A laser head must come off the robot and go back without being aligned again. This part sits between the robot's tool flange and the block that carries the head.

Datum: the flange's axis and face. The flange has a 25 mm centring bore, 6 mm deep, four M6 threads on a 40 mm circle at 45°, and a 6 mm dowel hole 20 mm from the axis. For that hole there is a diamond pin with an 8 mm shank, 8 mm long.

The block has a 64 mm square face, four M6 screws on a 44 mm square that grip 18 mm of it and are 30 mm long, and two 6 mm locating pins, one round and one diamond, 48 mm apart, on the line square to the dowel's direction. A gauge with a 4 mm peg, used for zeroing, must find this part's rim on the dowel's side, 7 mm ahead of the flange's face. Head and holder weigh about 5 kg, centred about 110 mm ahead of the flange's face. 300 a year.

Two bolt patterns overlap on nearly the same area, so they are fastened one after the other, both from the front. The four flange screws go in first, with their heads sunk 7 mm so that the block sits flat over them. The block's four M6 threads lie further out and pass right through.

A thickness of 14 mm gives 7 mm under the sunk heads and room for the 12 mm of screw that the block leaves. The 78 mm diameter keeps almost 5 mm of metal outside the outer threads.

A 24.96 mm spigot, 4 mm long, centres the plate in the flange. The diamond pin, pressed in from below, only sets the angle, so the two never fight. Two reamed 6 mm holes take the block's pins, and a 4 mm hole in the rim the gauge. The round plate is turned from 6061-T6, light for the wrist, then drilled and anodised.

The model, in CadQuery:

```python
"""Tool plate."""

import cadquery as cq

LEAD_IN = 0.5
CLEAR = {3: 3.4, 4: 4.5, 5: 5.5, 6: 6.6, 8: 9, 10: 11, 12: 13.5, 16: 18}
ZERO_GAUGE = 4
TOOL_DOWEL = (0, 20)
TOOL_PLATE_THICKNESS = 14
BLOCK_SPOTS = [(-22, -22), (-22, 22), (22, -22), (22, 22)]
HEAD_DOWEL = (6, 16)
PLATE_DOWELS = [(-24, 0), (24, 0)]
DIAMOND_SHANK = 8


def dowel(mouth, d, depth):
    """A blind reamed hole, drawn from its mouth into the part."""
    reamed = mouth.circle(d / 2).extrude(depth)
    return reamed.union(mouth.circle(d / 2 - 0.1).extrude(depth + 1))


spigot = cq.Workplane("XY").circle(12.48).extrude(-4).faces("<Z").chamfer(LEAD_IN)

piece = (
    cq.Workplane("XY")
    .circle(39)
    .extrude(TOOL_PLATE_THICKNESS)
    .faces("<Z or >Z")
    .chamfer(LEAD_IN)
    .union(spigot)
)

piece = (
    piece.faces(">Z")
    .workplane(origin=(0, 0, 0))
    .polarArray(20, 45, 360, 4)
    .cboreHole(CLEAR[6], 11, 7)
)
piece = piece.faces(">Z").workplane(origin=(0, 0, 0)).pushPoints(BLOCK_SPOTS).hole(6)
piece = piece.faces(">Z").workplane(origin=(0, 0, 0)).pushPoints(PLATE_DOWELS).hole(HEAD_DOWEL[0])

piece = piece.cut(dowel(cq.Workplane("XY", origin=(*TOOL_DOWEL, 0)), DIAMOND_SHANK, HEAD_DOWEL[1] / 2))
piece = piece.cut(dowel(cq.Workplane("XZ", origin=(0, 39, TOOL_PLATE_THICKNESS / 2)), ZERO_GAUGE, 6))

result = piece
```
